The front cover of an oil-filled winch drive closes its barrel, carries the gear reducer and lets the shaft out.

Measure from the reducer's front face. The barrel's mouth lies 16 mm ahead of it: 140 mm H8 bore, 170 mm outside, six M6 threads 18 deep on a 155 mm circle. The reducer has a pilot 80 mm across and 4 mm high, and a flange with four 9 mm holes on a 116 mm circle. Its 40 mm shaft turns in your part. A sprocket's hub begins 55 mm ahead of the face.

Peak torque is 315 N m. The chain pulls sideways with 5.2 kN, 100 mm ahead of the face. The oil stays 0.1 bar above the sea. We need two a year.

Shaft seal, reducer and barrel must share one axis. So the cap is turned from 6061-T6 with its spigot, pilot recess and seal seat cut in one chucking.

A 16 mm spigot with an O-ring enters the barrel, and a 30 mm flange takes six M6 screws. The cap ends 46 mm from the reducer's face, 9 mm short of the sprocket.

Four M8 threads, 16 mm deep, hold the reducer. At 15.5 kN each, which needs stainless screws of the stronger grade 80, and a friction of 0.1, they grip 4 × 15,500 × 0.1 × 0.058 = 360 N m, above the 315 N m peak. The chain's 520 N m of tilt adds about 3 kN to a screw, well within its preload.

The seal, 40 × 55 × 7 mm, goes in from the inside and rests against a 5 mm lip with a 46 mm hole. The small overpressure of the oil pushes it onto that lip.

A 9 mm hole runs from the flange's rim straight in to the room between seal and reducer, 28 mm ahead of the reducer's face and midway between two M6 screws. It is tapped M10 × 1 for 12 mm and takes a bleed plug. Without it, about 36 ml of air stays in that room when the drive is filled. That air shrinks as the drive sinks, and the sea can then press in past the seal. The room is filled there, with the hole uppermost. The hole's inner edge is deburred before the seal is pressed past it.

Whoever orders the reducer is asked for one without a seal at its input or on its output shaft, so that the barrel's oil runs through it into this room and keeps it at the same pressure.

The part in OpenSCAD (millimetres):

```openscad
// Drive cap. z runs outward along the shaft, and the reducer's front face lies at z = 179.

$fn = 96;
eps = 0.01;

POINT = 0.3;  // length of a drill's point, in diameters

POD_D = 170;
POD_R = POD_D / 2;
POD_BORE_R = 70;
POD_SCREW_R = 77.5;
POD_SCREWS = 6;
POD_SCREW_CLEAR = 6.6;  // M6
SPIGOT_L = 16;
SPIGOT_PLAY = 0.03;
GROOVE_AT = 7;
GROOVE_DEEP = 3;
GROOVE_W = 5.5;

DRIVE_FRONT = 195;
DRIVE_CAP_T = 30;
DRIVE_SEAL_D = 55;
DRIVE_PILOT = 80;
DRIVE_CAP_BORE = 46;
REDUCER_FACE = DRIVE_FRONT - SPIGOT_L;
REDUCER_SCREW_R = 58;
DRIVE_BLEED_Z = REDUCER_FACE + 28;  // it vents the room between seal and reducer; deburr its inner edge, which the seal passes

SPIGOT_R = POD_BORE_R - SPIGOT_PLAY;
GROOVE_R = POD_BORE_R - GROOVE_DEEP;
DRIVE_TOP = DRIVE_FRONT + DRIVE_CAP_T;

DRIVE_CAP = [
    // pilot's mouth
    [DRIVE_PILOT / 2, REDUCER_FACE + 0.5],
    [DRIVE_PILOT / 2 + 0.5, REDUCER_FACE],
    // spigot, from its chamfered tip to its shoulder
    [SPIGOT_R - 1, REDUCER_FACE],
    [SPIGOT_R, REDUCER_FACE + 1],
    [SPIGOT_R, DRIVE_FRONT - GROOVE_AT - GROOVE_W],
    [GROOVE_R, DRIVE_FRONT - GROOVE_AT - GROOVE_W],
    [GROOVE_R, DRIVE_FRONT - GROOVE_AT],
    [SPIGOT_R, DRIVE_FRONT - GROOVE_AT],
    [SPIGOT_R, DRIVE_FRONT],
    // flange
    [POD_R - 0.5, DRIVE_FRONT],
    [POD_R, DRIVE_FRONT + 0.5],
    [POD_R, DRIVE_TOP - 1],
    [POD_R - 1, DRIVE_TOP],
    // shaft's bore and seal's seat
    [DRIVE_CAP_BORE / 2, DRIVE_TOP],
    [DRIVE_CAP_BORE / 2, DRIVE_TOP - 5],
    [DRIVE_SEAL_D / 2, DRIVE_TOP - 5],
    [DRIVE_SEAL_D / 2, REDUCER_FACE + 5 + 0.5],
    [DRIVE_SEAL_D / 2 + 0.5, REDUCER_FACE + 5],
    [DRIVE_PILOT / 2, REDUCER_FACE + 5]
];

// A drilled hole along +z; its full diameter reaches to depth.
module bore(d, depth) {
    rotate_extrude()
        polygon([[0, -eps], [d / 2, -eps], [d / 2, depth], [0, depth + POINT * d]]);
}

// A thread that reaches to tap_depth, in a hole of diameter d that goes on to depth.
module tapped(tap, tap_depth, d, depth) {
    rotate_extrude()
        polygon([[0, -eps], [tap / 2, -eps], [tap / 2, tap_depth],
                 [d / 2, tap_depth], [d / 2, depth], [0, depth + POINT * d]]);
}

module ring(r, count, z = 0, start = 0) {
    for (k = [0 : count - 1])
        rotate([0, 0, start + k * 360 / count])
            translate([r, 0, z])
                children();
}

difference() {
    rotate_extrude($fn = 360)
        polygon(DRIVE_CAP);

    // flange screws
    ring(POD_SCREW_R, POD_SCREWS, DRIVE_TOP, 30)
        rotate([180, 0, 0])
            bore(POD_SCREW_CLEAR, DRIVE_CAP_T + eps);

    // reducer screws, M8
    ring(REDUCER_SCREW_R, 4, REDUCER_FACE, 45)
        tapped(8, 16, 6.8, 16 + 3 * 1.25);

    // bleed, M10 x 1
    translate([POD_R, 0, DRIVE_BLEED_Z])
        rotate([0, -90, 0])
            tapped(10, 12, 9, POD_R - DRIVE_SEAL_D / 2 + 1);
}
```
